Second of three compound gears between a stepper's rotor and an air vane. It turns on a fixed 1.0 mm steel pin. Datum: top of the pin's collar.
- A steel plate is 5.1 above.
- Driven by a pinion of module 0.3, 11 teeth, 25° pressure angle, shift +0.3, at 5.4 centres, 1.8 to 3.7 up. Reduction 2.27.
- Drives a wheel of module 0.3, 28 teeth, shift -0.3, at 5.85 centres, up to 1.55 from the datum. Reduction 2.55. That wheel overlaps this gear's own; they mustn't touch as they float and tilt.
- From 1.55 up, a pinion of 1.71 tip radius turns with that wheel, on the same axis.
- From 3.7 up, a wheel of 4.19 tip radius turns on the driving pinion's axis.
- The rotor's pinion, 1.43 tip radius, passes 5.81 from this axis.
- Worst case, with the vane forced by hand: 9.2 mN m, and 5.6 N on the smaller teeth.
- Greased once, for ten years.

The neighbours set the levels: an 11-tooth pinion at the foot, a 25-tooth wheel from 1.95 to 3.2 mm, and above it only a slim boss up to the plate. The wheel's tip radius of 3.98 mm passes the rotor's pinion by 0.4 mm and clears the wheel below by 0.45. Its tightest gap is to the pinion on that lower wheel: 0.16 mm, of which the play in the two gears' bores can take 0.05.

The boss is 2 mm across, because the wheel beside it sweeps to 1.21 mm from this axis; that leaves 0.21 mm. Round the 1.05 mm bore its wall is then only 0.48 mm thick and 1.7 long. I choose nylon, which runs into such a wall more readily than acetal.

The gear is 4.9 mm long and floats 0.2. The gate lies in a 0.25 mm deep well in the pinion's lower end, clear of the bore. This costs one tooth 0.25 of its 1.5 mm contact, which I accept.

The part in build123d (millimetres):

```python
"""Second gear. Its lower end is at z = 0, and is drawn 0.05 above the top of the pin's collar."""

from math import acos, cos, degrees, pi, radians, sin, tan
from build123d import *

T = 0.8
RUN_PLAY = 0.05  # of rotor, gears and pivot in their bearings
END_FLOAT = 0.2  # of each gear, under and over it together
LEAD_IN = 0.3
POINT = 0.2  # a side, over the length of the lead-in, on pins and in their bores
CAN_H = 19
LABEL_T = 0.1
BOBBIN_H = 4.3
PIP_H = 0.1  # as it sits
MESHES = ((0.25, 9, 32, -0.3), (0.3, 11, 25, -0.3), (0.3, 11, 28, -0.3), (0.3, 9, 28, 0))
PRESSURE_ANGLE = 25  # for thick roots
PINION_SHIFT = 0.3  # modules
PINION_ADDENDUM = 0.9  # modules
WHEEL_ADDENDUM = 1.05  # modules
DEDENDUM = 1.3  # modules
BACKLASH = 0.05
WHEEL_WS = (1.1, 1.25, 1.5)  # of the first, second and third gear
WHEEL_GAP = 0.45  # between wheels that overlap: the end float, the tilt and 0.15 to spare
BOSS_D = 2  # the thrust ends of the first and second gear
WELL_W = 0.8  # each gate lies in a well, clear of bores and thrust faces
WELL_DEPTH = 0.25
WELL_SPANS = ((1.7, 2.9), (0.95, 2.4), (1.7, 2.9), (2.4, 3.6))  # from the axes of the three gears and the output gear
PIN_D = 1  # hard-drawn wire, held at both ends
PIN_COLLAR_H = 0.3
CAN_Z = LABEL_T
TOP_Z = CAN_Z + CAN_H
FRONT_PLATE_Z = TOP_Z - T
REAR_BOBBIN_Z = CAN_Z + T + PIP_H
MIDDLE_Z = REAR_BOBBIN_Z + BOBBIN_H + T
FRONT_BOBBIN_Z = MIDDLE_Z + T + PIP_H
GEAR_PLATE_Z = FRONT_BOBBIN_Z + BOBBIN_H + T
GEAR_FLOOR_Z = GEAR_PLATE_Z + T
GEAR_BORE = PIN_D + RUN_PLAY
GEAR_H = FRONT_PLATE_Z - GEAR_FLOOR_Z - PIN_COLLAR_H - END_FLOAT
GEAR_2_WHEEL_Z = WHEEL_WS[2] + WHEEL_GAP
BASE = (Align.CENTER, Align.CENTER, Align.MIN)


def polar(r, angle, centre=(0, 0)):
    return (centre[0] + r * cos(radians(angle)), centre[1] + r * sin(radians(angle)))


def spun(profile):
    """A profile of (r, z) corners, revolved about z."""
    with BuildPart() as piece:
        with BuildSketch(Plane.XZ):
            Polygon(profile)
        revolve(axis=Axis.Z)
    return piece.part


def involute_gear(module, teeth, shift, addendum):
    """The outline of a spur gear with one tooth on +x. Each root is one arc, tangent to both flanks at their feet."""
    alpha = radians(PRESSURE_ANGLE)
    pitch_r, pitch = module * teeth / 2, 360 / teeth
    base_r, tip_r = pitch_r * cos(alpha), pitch_r + module * (shift + addendum)
    root_r = pitch_r + module * (shift - DEDENDUM)
    thickness = module * (pi / 2 + 2 * shift * tan(alpha)) - BACKLASH / 2

    def roll(r):
        return acos(min(base_r / r, 1))

    def half(r):
        return degrees(thickness / (2 * pitch_r) + tan(alpha) - alpha - tan(roll(r)) + roll(r))

    foot_r = root_r
    for _ in range(20):
        gap = radians(pitch / 2 - half(foot_r))
        foot_r = root_r * cos(roll(foot_r) + gap) / (cos(roll(foot_r)) - sin(gap))
    radii = [foot_r + (tip_r - foot_r) * f for f in (0, 0.15, 0.4, 0.7, 1)]
    with BuildSketch() as gear:
        with BuildLine():
            for a in [k * pitch for k in range(teeth)]:
                for side in (-1, 1):
                    Spline([polar(r, a + side * half(r)) for r in radii])
                ThreePointArc(polar(tip_r, a - half(tip_r)), polar(tip_r, a), polar(tip_r, a + half(tip_r)))
                ThreePointArc(polar(foot_r, a + half(foot_r)), polar(root_r, a + pitch / 2), polar(foot_r, a + pitch - half(foot_r)))
        make_face()
    return gear.sketch


def pinion_of(mesh):
    module, pinion, _, _ = MESHES[mesh]
    return involute_gear(module, pinion, PINION_SHIFT, PINION_ADDENDUM)


def wheel_of(mesh):
    module, _, wheel, shift = MESHES[mesh]
    return involute_gear(module, wheel, shift, WHEEL_ADDENDUM)


def gear_bore():
    """A gear's bore, with a lead-in at the end that meets the pin."""
    r = GEAR_BORE / 2
    return spun([(0, 0), (r + POINT, 0), (r, LEAD_IN), (r, GEAR_H), (0, GEAR_H)])


def gate_well(gear, face):
    """The well for a gate's stub, on +x in the end face at this height."""
    start, end = WELL_SPANS[gear]
    with BuildPart() as well:
        with BuildSketch(Plane.XY.offset(face)):
            with Locations(((start + end) / 2, 0)):
                RectangleRounded(end - start, WELL_W, WELL_DEPTH)
        extrude(amount=WELL_DEPTH, both=True)
    return well.part


top = GEAR_2_WHEEL_Z + WHEEL_WS[1]
with BuildPart() as gear:
    extrude(pinion_of(2), GEAR_2_WHEEL_Z)
    extrude(Plane.XY.offset(GEAR_2_WHEEL_Z) * wheel_of(1), WHEEL_WS[1])
    with Locations((0, 0, top)):
        Cylinder(BOSS_D / 2, GEAR_H - top, align=BASE)
    add([gear_bore(), gate_well(1, 0)], mode=Mode.SUBTRACT)

result = gear.part
```
